The last gear of an inspection car's drive must turn a 3 mm steel axle shaft, which has a knurled patch for it, and hold 0.3 N m when a wheel jams. Its brass pinion has 10 teeth, module 0.7 and profile shift +0.35, runs 16.1 mm away and must turn 3.6 times faster. From the end face of a free gear on the same shaft, the pinion's teeth reach from −0.5 to 8 mm; a 26.1 mm wheel on the pinion's axis ends at −0.5 mm. The gearbox has a radius of 13.9 mm up to 6.5 mm, then narrows to 11 mm at 8.3 mm, where it ends. Ten gears a year run there in grease.

The pinion sets 36 teeth at module 0.7, shifted by −0.35 to keep the 16.1 mm centres. A jam puts 300 / 12.6 = 24 N on the teeth. In acetal, a face 4 mm wide sees about 26 MPa, under half its strength.

The grip on the thin shaft needs more length than the teeth do. The gear is therefore 7.8 mm long, with a 7 mm hub on both sides. Its bore is 2.98 mm and presses over the shaft's knurl. The jam torque shears the plastic there with about 3 MPa.

The teeth stand from 1.8 to 5.8 mm along the hub. On one side this clears the neighbouring wheel, on the other the narrowing end of the gearbox. Rim, bore and one hub are turned in one chucking and the other hub in a second. The gear is then hobbed on its bore, with 0.08 mm taken off the teeth for backlash.

The part in CadQuery (millimetres):

```python
"""Output gear. z = 0 is its end beside the free gear, 0.2 mm beyond that gear's end face; z points away from it."""

import math
import cadquery as cq

LEAD_IN = 0.3
MODULE, WHEEL_Z, SHIFT, BACKLASH = 0.7, 36, 0.35, 0.08
GRIP_BORE = 2.98
OUTPUT_HUB_D, OUTPUT_L, OUTPUT_TEETH = 7, 7.8, (1.8, 5.8)


def polar(radius, angle):
    return radius * math.cos(math.radians(angle)), radius * math.sin(math.radians(angle))


def teeth(count, start, width):
    """Involute teeth of 20 degrees, the first along x; wheels are shifted in."""
    shift, pressure = -SHIFT, math.radians(20)
    pitch, tip = MODULE * count / 2, MODULE * (count / 2 + 1 + shift)
    base, root = pitch * math.cos(pressure), tip - 2.25 * MODULE
    middle = (base + tip) / 2
    involute = lambda a: math.tan(a) - a
    thick = MODULE * (math.pi / 2 + 2 * shift * math.tan(pressure)) - BACKLASH
    half = lambda r: math.degrees(thick / 2 / pitch + involute(pressure) - involute(math.acos(min(base / r, 1))))
    flank = lambda r, side, turn: polar(r, turn + side * half(r))

    step = 360 / count
    wheel = cq.Workplane("XY", origin=(0, 0, start)).moveTo(*flank(root, -1, 0))
    for i in range(count):
        turn = i * step
        wheel = (
            wheel.lineTo(*flank(base, -1, turn))
            .threePointArc(flank(middle, -1, turn), flank(tip, -1, turn))
            .threePointArc(polar(tip, turn), flank(tip, 1, turn))
            .threePointArc(flank(middle, 1, turn), flank(base, 1, turn))
            .lineTo(*flank(root, 1, turn))
            .threePointArc(polar(root, turn + step / 2), flank(root, -1, turn + step))
        )
    return wheel.close().extrude(width)


hub = cq.Workplane("XY").circle(OUTPUT_HUB_D / 2).extrude(OUTPUT_L)

# A through hole along z with a lead-in at both ends.
result = (
    teeth(WHEEL_Z, OUTPUT_TEETH[0], OUTPUT_TEETH[1] - OUTPUT_TEETH[0])
    .union(hub)
    .faces(">Z")
    .workplane(origin=(0, 0, OUTPUT_L))
    .hole(GRIP_BORE)
    .faces("<Z or >Z")
    .edges(cq.selectors.RadiusNthSelector(0))
    .chamfer(LEAD_IN)
)
```
